Two gears in a robot's wrist stand 63 mm apart and must turn the same way at the same speed. This is the gear between them. Both have 24 teeth of module 1, on opposite sides of our axis and 31.5 from it. Heights run from the gear room's floor. Their teeth lie from 1 to 7, and a cover starts at 8, with a recess 28 across and 1.8 deep on our axis. A ball bearing 10 x 26 x 8 on a fixed pin carries our gear, with its lower face at 0. Round the pin the floor has a groove 1.7 deep, between radii of 6.5 and 16.5. The room's wall is 22 from the axis. Tooth force is 106 N in each mesh, 267 at peaks, in both directions, at up to 3,200 rpm in grease. Make 1,500 a year.

The centre distance sets 39 teeth: (24 + 39) / 2 = 31.5. The tips are 41 mm across and clear the wall by 1.5. The face is 6 wide, equal to its partners.

The pin stands still, so the bearing's outer ring turns with the gear and must be the pressed one. The bore is ground to 25.988 for that. A lip 1 thick with a 22 mm hole carries the ring from below. It sits on a 30 mm hub that dips into the floor's groove and clears its bottom by 0.7, so the bearing can stay level with the floor. Between bore and tooth roots 5.25 mm of steel remain.

Each tooth is pushed one way by one partner and the other way by the next, so its root bends in both directions. That, and wear, ask for a hard skin on a tough core: 16MnCr5, turned, hobbed and case hardened.

CAD program (CadQuery, mm):

```python
"""Idler gear. Its axis is z, and z = 0 is the lower face of the teeth, 1 above the gear room's floor."""

import math
import cadquery as cq


def polar(radius, angle):
    return radius * math.cos(angle), radius * math.sin(angle)


FIRM = 0.008  # on the seats of miniature bearings, k5 and N7
SPUR_MODULE = 1
BACKLASH = 0.06
IDLER_BEARING = (10, 26, 8)
IDLER_TEETH = 39
SPUR_W = 6
SPUR_Y = 49
GEAR_FLOOR = 48
IDLER_HUB = 30


def flank(module, teeth, backlash, top=1.3):
    """Points (radius, half angle of the tooth gap) up a 20 degree involute, from the root to above the tip."""
    pitch, pressure = module * teeth / 2, math.radians(20)
    base, root = pitch * math.cos(pressure), pitch - 1.25 * module
    involute = lambda r: math.tan(math.acos(min(base / r, 1))) - math.acos(min(base / r, 1))
    low = max(base, root + 0.2 * module)
    radii = [root] + [low + (pitch + top * module - low) * k / 2 for k in range(3)]
    return [(r, (math.pi * module / 2 + backlash) / (2 * pitch) + involute(r) - involute(pitch)) for r in radii]


def tooth_gap(module, teeth, backlash, width):
    """One tooth gap, on the x axis of its gear."""
    upper = [polar(r, a) for r, a in flank(module, teeth, backlash)]
    lower = [(x, -y) for x, y in upper]
    return (
        cq.Workplane("XY")
        .moveTo(*upper[1])
        .lineTo(*upper[0])
        .lineTo(*lower[0])
        .lineTo(*lower[1])
        .threePointArc(lower[2], lower[3])
        .lineTo(*upper[3])
        .threePointArc(upper[2], upper[1])
        .close()
        .extrude(width)
    )


def spur_gaps(teeth, width, module=SPUR_MODULE):
    """The gaps of a gear about z that has a tooth on x."""
    gap = tooth_gap(module, teeth, BACKLASH, width).val()
    return cq.Workplane("XY").polarArray(0, 180 / teeth, 360, teeth).eachpoint(lambda loc: gap.moved(loc))


IDLER_R = SPUR_MODULE * (IDLER_TEETH / 2 + 1)
IDLER_BORE = IDLER_BEARING[1] - 1.5 * FIRM
IDLER_GEAR = [
    (11, -1.7), (11.3, -2),
    (IDLER_HUB / 2 - 0.3, -2), (IDLER_HUB / 2, -1.7),
    (IDLER_HUB / 2, -0.5), (IDLER_HUB / 2 + 0.5, 0),
    (IDLER_R, 0), (IDLER_R, SPUR_W),
    (IDLER_BORE / 2 + 0.3, SPUR_W), (IDLER_BORE / 2, SPUR_W - 0.3),
    (IDLER_BORE / 2, GEAR_FLOOR - SPUR_Y), (11, GEAR_FLOOR - SPUR_Y),
]

gear = cq.Workplane("XZ").polyline(IDLER_GEAR).close().revolve(360, (0, 0, 0), (0, 1, 0))

result = gear.cut(spur_gaps(IDLER_TEETH, SPUR_W))
```
